We need the lamp window for the right side of a toy robot's chest, 100,000 a year. It closes an opening in a 1.5 mm plastic shell and is cemented there.

Datum: the opening's lower corner nearest the robot's middle, x outward, z up. The corners are (0, 0), (16.0, −1.1), (12.6, 5.6) and (2.0, 4.3) mm, cut straight front to back. The shell's face falls back 0.35 mm per mm outward and comes forward 0.3 mm per mm upward.

Behind the wall, starting 1.75 mm behind the face, a pocket is free from x −2.45 to 3.25 and z 1.55 to 3.85. A 3 mm LED points forward at (6.5, 2.3), its tip 4.3 mm behind the face.

The light should show in orange over the whole window. Children will pick at the edge with a fingernail, so leave them nothing to grip.

Light has to pass and fingernails must find no edge, so this is a light-diffusing orange polycarbonate moulding that follows the slope of the chest and sits 0.15 mm below it. Its outline is 0.05 mm smaller than the opening all round, which leaves room for cement.

The body ends 3 mm behind the chest face, 1.3 mm short of the brief's 3 mm LED. From behind it is cored out, leaving a front 1.6 mm thick and side walls of about 1.2 mm. That keeps the sections even, and lets the light spread before it enters the front. Clear polycarbonate would not light the whole window: 2.5 mm from the brief's LED, even a wide beam of 60° is only 3 + 2 × 2.5 × tan 30° = 5.9 mm across there, of 16 mm, and clear plastic does not scatter it further. So the polycarbonate is a light-diffusing grade, which glows wherever light falls on it. A diffused 3 mm LED would not be enough with it: from the LED to the outer lower corner the face falls back 0.35 × 9.5 + 0.3 × 3.4 = 4.3 mm, so that corner is level with the LED's tip and outside its forward beam. The board's designer is therefore asked for a flat surface-mounted LED of 120° and the same colour, 0.8 mm high, in the same place on the board, which lies 9.4 mm behind the face. It is then 9.4 − 0.8 − 1.75 = 6.9 mm behind the front, and still 6.9 − 4.3 = 2.6 mm behind it at that corner. The corner is √(9.5² + 3.4²) = 10.1 mm to the side, or 76° off the LED's axis, where a flat LED still gives about cos 76° = 0.24 of its full strength, so its light reaches the whole window. The outer end, 9.5 mm from the LED, will still be the dimmest, and a lit sample must show that it glows there before the mould is cut. The left lens needs the same material and LED, so that the two match.

A tab at the inner end, 1.25 mm thick, reaches behind the shell into the free pocket. It sets the depth when the lens is pushed in from behind, and backs up the cement at that end. Two slanting lines, 0.5 mm wide and 0.2 mm deep, decorate the face.

The part in build123d (millimetres):

```python
"""Lens right, drawn where it stands on the upright robot: x = 0 is the robot's middle, z = 0 the floor, and it faces -y.
The brief's datum corner lies at (-5.9, -21.63, 152.3), and outward is -x. The left lens is built first, then mirrored.
It is moulded in light-diffusing orange polycarbonate."""

import functools
import itertools
import math
from build123d import *

WALL = 1.5
END_DRAFT = 2.0
LINE_WIDTH, LINE_DEPTH = 0.5, 0.35  # panel lines
SHOULDER_X, SHOULDER_Z, SHOULDER_TILT = 26.3, 160, 11
YOKE_Z, YOKE_SLOPE = 177.2, 36.5
RIB_DRAFT = 0.7
GLUE = 0.05
FRONT = 1


def tan(degrees):
    return math.tan(math.radians(degrees))


def flipped(points):
    """The same corners on the other side of the centre line."""
    return [(-p[0], *p[1:]) for p in reversed(points)]


def both(points):
    """A symmetric line of corners from its half."""
    return flipped([p for p in points if p[0]]) + list(points)


def box(u0, u1, v0, v1, radius=0):
    return [(u0, v0, radius), (u1, v0, radius), (u1, v1, radius), (u0, v1, radius)]


def beside(points, by, closed):
    """Corners moved square to their edges, to the right of the way they run."""
    flat, moved = [Vector(*p[:2]) for p in points], []
    for k, here in enumerate(flat):
        ways = [(b - a).normalized() for a, b in ((flat[k - 1], here), (here, flat[(k + 1) % len(flat)]))]
        if not closed and k in (0, len(flat) - 1):
            ways = [ways[k == 0]] * 2
        mitre = (ways[0] + ways[1]) / (1 + ways[0].dot(ways[1]))
        moved.append((here.X + by * mitre.Y, here.Y - by * mitre.X, ways[0].cross(ways[1]).Z))
    return moved


def grown(outline, by):
    """An outline of corners (u, v, radius), larger all round."""
    turn = math.copysign(1, sum(a[0] * b[1] - a[1] * b[0] for a, b in zip(outline, [*outline[1:], outline[0]])))
    return [(u, v, max(p[2] + by * math.copysign(1, bend * turn), 0.1) if p[2:] and p[2] else 0) for p, (u, v, bend) in zip(outline, beside(outline, by * turn, True))]


def stroke(line, width):
    """The outline of a band along a line of corners."""
    return [p[:2] for p in beside(line, width / 2, False) + beside(line, -width / 2, False)[::-1]]


def wire(outline, height=0):
    """A closed wire through corners (u, v, radius)."""
    at, runs = [Vector(p[0], p[1], height) for p in outline], []
    for k, p in enumerate(outline):
        if p[2:] and p[2]:
            a, b = (at[k - 1] - at[k]).normalized(), (at[(k + 1) % len(at)] - at[k]).normalized()
            half = math.radians(a.get_angle(b) / 2)
            runs.append([at[k] + a * (p[2] / math.tan(half)), at[k] + (a + b).normalized() * (p[2] / math.sin(half) - p[2]), at[k] + b * (p[2] / math.tan(half))])
        else:
            runs.append([at[k]])
    edges = []
    for run, after in zip(runs, runs[1:] + runs[:1]):
        if len(run) == 3:
            edges.append(Edge.make_three_point_arc(*run))
        edges.append(Edge.make_line(run[-1], after[0]))
    return Wire(edges)


def prism(plane, outline, start, end, draft=0.0):
    """An outline extruded along the plane's normal; with draft it narrows toward the end."""
    if not draft:
        return plane * Solid.extrude(Face(wire(outline, start)), (0, 0, end - start))
    return plane * Solid.make_loft([wire(outline, start), wire(grown(outline, -abs(end - start) * tan(draft)), end)], ruled=True)


def peg(plane, at, diameter, start, end, draft=0.0):
    """A round boss or hole along the plane's normal; with draft it narrows toward the end."""
    base = Plane(plane.from_local_coords((*at, start)), x_dir=plane.x_dir, z_dir=plane.z_dir * math.copysign(1, end - start))
    length = abs(end - start)
    return Solid.make_cone(diameter / 2, diameter / 2 - length * tan(draft), length, base) if draft else Solid.make_cylinder(diameter / 2, length, base)


def spans(lengths, blends, closed):
    """Straights and blends along a line of corners, as lists of (corner, next corner, share of the way)."""
    count, ends, out = len(blends), [], []
    for k, length in enumerate(lengths):
        a, b = blends[k] / length, blends[(k + 1) % count] / length
        ends.append((a / (a + b),) * 2 if a + b > 0.8 else (a, 1 - b))
    for k, (a, b) in enumerate(ends):
        n = (k + 1) % count
        if b > a:
            out.append([(k, n, a), (k, n, b)])
        if blends[n] and (closed or n < count - 1):
            out.append([(k, n, b), (k, n, 1), (n, (n + 1) % count, ends[n][0])])
    return out


def levelled(ring):
    """A section's corners laid into their mean plane, so that it can close the body."""
    centre = sum(ring, Vector()) / len(ring)
    normal = sum(((a - centre).cross(b - centre) for a, b in zip(ring, ring[1:] + ring[:1])), Vector()).normalized()
    return [p - normal * (p - centre).dot(normal) if abs(normal.Z) > 0.7 else p - Vector(0, (p - centre).dot(normal) / normal.Y, 0) for p in ring], normal


def sunk(net, depth, closed):
    """A net of sections moved inward by depth, for the inside of a wall."""
    rows, columns = len(net), len(net[0])
    way = math.copysign(1, levelled(net[rows // 2])[1].dot(sum(net[-1], Vector()) - sum(net[0], Vector())))
    caps = {0: levelled(net[0])[1] * way, rows - 1: levelled(net[-1])[1] * -way}
    moved = [[] for _ in net]
    for i, j in itertools.product(range(rows), range(columns)):
        along = [(net[i + s][j] - net[i][j]) * s for s in (-1, 1) if 0 <= i + s < rows]
        across = [(net[i][(j + s) % columns] - net[i][j]) * s for s in (-1, 1) if closed or 0 <= j + s < columns]
        normals = [a.cross(b).normalized() * way for a in along for b in across] + ([caps[i]] * 2 if i in caps else [])
        normals = [(n.X, n.Y, n.Z * (closed or 0 < j < columns - 1)) for n in normals]
        shift = (0, 0, 0)
        for _ in range(12):
            lack = [(depth - sum(a * b for a, b in zip(n, shift))) / len(normals) for n in normals]
            shift = [s + sum(f * n[k] for f, n in zip(lack, normals)) for k, s in enumerate(shift)]
        moved[i].append(net[i][j] + Vector(*shift))
    return moved


def blend_loft(net, row_blends, corner_blends, depth=0.0, closed=False, place=lambda p: p):
    """A loft through sections of corners, straight from corner to corner, with every crease blended over its given length.
    Open sections begin and end on the parting plane. With depth: the same body, that far under the skin."""
    columns = len(net[0])
    steps = [sum((b - a).length for a, b in zip(*pair)) / columns for pair in zip(net, net[1:])]
    sides = [sum((ring[(j + 1) % columns] - ring[j]).length for ring in net) / len(net) for j in range(columns - (not closed))]
    net = [levelled(net[0])[0], *net[1:-1], levelled(net[-1])[0]]
    if depth:
        net = sunk(net, depth, closed)
        if not closed:
            past = min(p.Z for ring in net for p in ring[1:-1] + [Vector()]) - 0.4 - depth / 2
            net = [[Vector(p.X, p.Y, past) if j in (0, columns - 1) else p for j, p in enumerate(ring)] for ring in net]
        net = [levelled(net[0])[0], *net[1:-1], levelled(net[-1])[0]]
    net = [[place(p) for p in ring] for ring in net]
    along, across = (spans(lengths, [b * (b > depth) for b in blends], shut) for lengths, blends, shut in ((steps, row_blends, False), (sides, corner_blends, closed)))

    def point(row, column):
        (i, k, s), (j, n, t) = row, column
        return (net[i][j] * (1 - t) + net[i][n] * t) * (1 - s) + (net[k][j] * (1 - t) + net[k][n] * t) * s

    def curve(points):
        return Edge.make_line(*points) if len(points) == 2 else Edge.make_bezier(*points)

    faces = [Face.make_bezier_surface([[point(r, c) for c in strip] for r in band]) for band in along for strip in across]
    rim, chords = (across[0][0], across[-1][-1]), []
    for row in (along[0][0], along[-1][-1]):
        chords += [] if closed else [curve([point(row, c) for c in rim])]
        faces.append(Face(Wire([curve([point(row, c) for c in strip]) for strip in across] + chords[-1:])))
    if not closed:
        faces.append(Face(Wire([curve([point(r, c) for r in band]) for band in along for c in rim] + chords)))
    return Solid(Shell(faces))


class Skin:
    """The outer form of one half shell. A row is (height, blend, corner, ...), and a corner is (across, out from the parting) or
    (across, out, its own height). The parting lies at seam + lean x height along the plane's normal."""

    def __init__(self, plane, side, corner_blends, rows, symmetric=False, seam=0.0, lean=0.0):
        self.plane, self.side, self.seam, self.lean = plane, side, seam, lean
        self.corner_blends = corner_blends[:0:-1] + corner_blends if symmetric else corner_blends
        self.row_blends = [row[1] for row in rows]
        ends = {0: tan(END_DRAFT), len(rows) - 1: -tan(END_DRAFT)}
        self.net = [[Vector(c[0], c[2] if c[2:] else row[0] + ends.get(k, 0) * c[1], c[1]) for c in (both(row[2:]) if symmetric else row[2:])] for k, row in enumerate(rows)]

    def parting(self, height):
        return self.seam + self.lean * height

    @functools.cache
    def body(self, depth=0.0):
        """The half as a solid, or what lies more than depth under its surface."""
        origin, x, y, z = self.plane.origin, self.plane.x_dir, self.plane.y_dir, self.plane.z_dir
        return blend_loft(self.net, self.row_blends, self.corner_blends, depth, place=lambda p: origin + x * p.X + y * p.Y + z * (self.parting(p.Y) + self.side * p.Z))

    def out(self, at, height):
        """The place along the plane's normal that lies height beyond the parting."""
        return self.parting(at[1]) + self.side * height

    def punch(self, outline, start=-3.0, draft=0.0):
        """An outline carried along the pull, from start beyond the parting out through the skin; with draft it widens."""
        middle = (0, sum(p[1] for p in outline) / len(outline))
        return prism(self.plane, outline, self.out(middle, start), self.out(middle, start + 32), -draft)

    def engraving(self, outlines, depth=LINE_DEPTH):
        """The cutter that sinks these outlines into the skin."""
        return fused([self.punch(outline) for outline in outlines]).cut(self.body(depth))

    def within(self, *solids):
        """Bosses and ribs, ended inside the wall."""
        return common(fused(solids), self.body(WALL / 2))

    def post(self, at, diameter, start=0.0):
        return peg(self.plane, at, diameter, self.out(at, start), self.out(at, start + 30), -RIB_DRAFT)

    def rib(self, outline, start=0.0):
        return self.punch(outline, start, RIB_DRAFT)

    def hole(self, at, diameter, start, end):
        return peg(self.plane, at, diameter, self.out(at, start), self.out(at, end))


def fused(solids):
    return solids[0].fuse(*solids[1:]) if solids[1:] else solids[0]


def common(a, b):
    return Part((a & b).solids())


def line(*points):
    return stroke(points, LINE_WIDTH)


def shoulder_face(z, gap=0.0):
    """x of the slanted face on which the arm turns."""
    return SHOULDER_X + gap - (z - SHOULDER_Z) * tan(SHOULDER_TILT)


def yoke(x, out):
    """A corner on the flat slope that carries the collar."""
    return x, out, YOKE_Z - out * tan(YOKE_SLOPE)


def lamp_face(x, z):
    """A corner on the flat facet that carries a chest lens."""
    return x, 21.2 - 0.35 * (x - 5.5) + 0.3 * (z - 150.4), z


def shoulder_side(z, out):
    return (shoulder_face(z, -0.15), out, z), (shoulder_face(z), 0, z)


TRUNK_FRONT = Skin(Plane.XZ, FRONT, [2, 0.8, 0.6, 0.9, 1.4, 0], [
    (101.2, 0, (0, 9), (2, 8.8), (4.3, 7.6), (6.7, 5.2), (7.6, 2.8), (7.9, 0)),
    (103.6, 1.2, (0, 11.8), (2.3, 11.5), (5, 10), (7.8, 6.8), (8.9, 3.5), (9.2, 0)),
    (113, 6, (0, 14.6), (3.2, 14.2), (6, 12.2), (10.5, 8.3), (12.7, 4.2), (13, 0)),
    (121.4, 0.4, (0, 15, 118.4), (3.7, 14.6, 118.4), (6.6, 13, 118.4), (12.6, 8.8, 119.6), (16, 4.4), (16.3, 0)),
    (123, 0.4, (0, 14.9, 121), (3.8, 14.5, 121), (6.7, 13, 121), (14, 8.6, 122.2), (20.2, 3.2), (20.6, 0)),
    (127.6, 0.5, (0, 14.2, 123.4), (3.8, 13.8, 123.4), (6.5, 12.7, 123.6), (14.2, 8.5, 126), (20.6, 3), (21, 0)),
    (130.6, 0.4, (0, 13.3, 125), (3.8, 13, 125), (6.5, 12.2, 125.2), (12.4, 8.4, 128.4), (15.8, 3.5), (16.1, 0)),
    (135, 3, (0, 14.6), (5, 14.3), (10.4, 12), (13.8, 8.4), (15.9, 3.8), (16.2, 0)),
    (141, 3, (0, 16), (5.2, 15.6), (13.8, 12.2), (17.2, 9), (19.6, 4.4), (19.9, 0)),
    (150.4, 0.6, (0, 21.7), lamp_face(5.5, 150.4), lamp_face(24, 150.4), (27.6, 11.6), *shoulder_side(150.4, 5.5)),
    (159, 0.6, (0, 24, 157.3), lamp_face(7, 157.8), lamp_face(19.4, 159.2), (26, 9.8), *shoulder_side(159, 5)),
    (164, 0.6, yoke(0, 22.6), yoke(8.5, 21.6), yoke(18, 17.8), (25, 8.4), *shoulder_side(164, 4.4)),
    (173.4, 0.9, yoke(0, 5.6), yoke(8.5, 5.6), yoke(15.4, 5.6), (22.9, 5.2), *shoulder_side(173.4, 3)),
    (175.1, 0, (0, 3), (8.5, 3), (15, 3), (21.4, 2.8), (22.3, 1.7), (22.6, 0)),
], symmetric=True)
LENS = [(5.9, 152.3), (21.9, 151.2), (18.5, 157.9), (7.9, 156.6)]
LENS_TAB = [(3.6, 154), (9, 154), (9, 156), (3.6, 156)]
LENS_SUNK, LENS_STEP, LENS_T = 0.15, 1.75, 3
LENS_LINES = (9.4, 13.2)
LAMP_PLANE = Plane((5.5, -lamp_face(5.5, 150.4)[1], 150.4), x_dir=(1, 0.35, 0), z_dir=(0.35, -1, -0.3))


def behind_lens(depth):
    return prism(LAMP_PLANE, box(-30, 30, -20, 20), -depth * -LAMP_PLANE.z_dir.Y, -12)


def lens_hollow(by=0.0):
    return common(TRUNK_FRONT.punch(grown(LENS, by - 1.25), 8), behind_lens(LENS_STEP - by))


@functools.cache
def make_lens_left():
    with BuildPart() as lens:
        add(common(TRUNK_FRONT.punch(grown(LENS, -GLUE), 8), behind_lens(LENS_SUNK)))
        add(common(TRUNK_FRONT.punch(LENS_TAB, 8), behind_lens(LENS_STEP)))
        add([behind_lens(LENS_T), lens_hollow()], mode=Mode.SUBTRACT)
        add([TRUNK_FRONT.punch(line((x, 158.4), (x + 3.4, 150.8)), 8).cut(behind_lens(LENS_SUNK + 0.2)) for x in LENS_LINES], mode=Mode.SUBTRACT)
    return lens.part


part = make_lens_left()

with BuildPart() as other:
    add(part)
    mirror(about=Plane.YZ, mode=Mode.REPLACE)

result = other.part
```
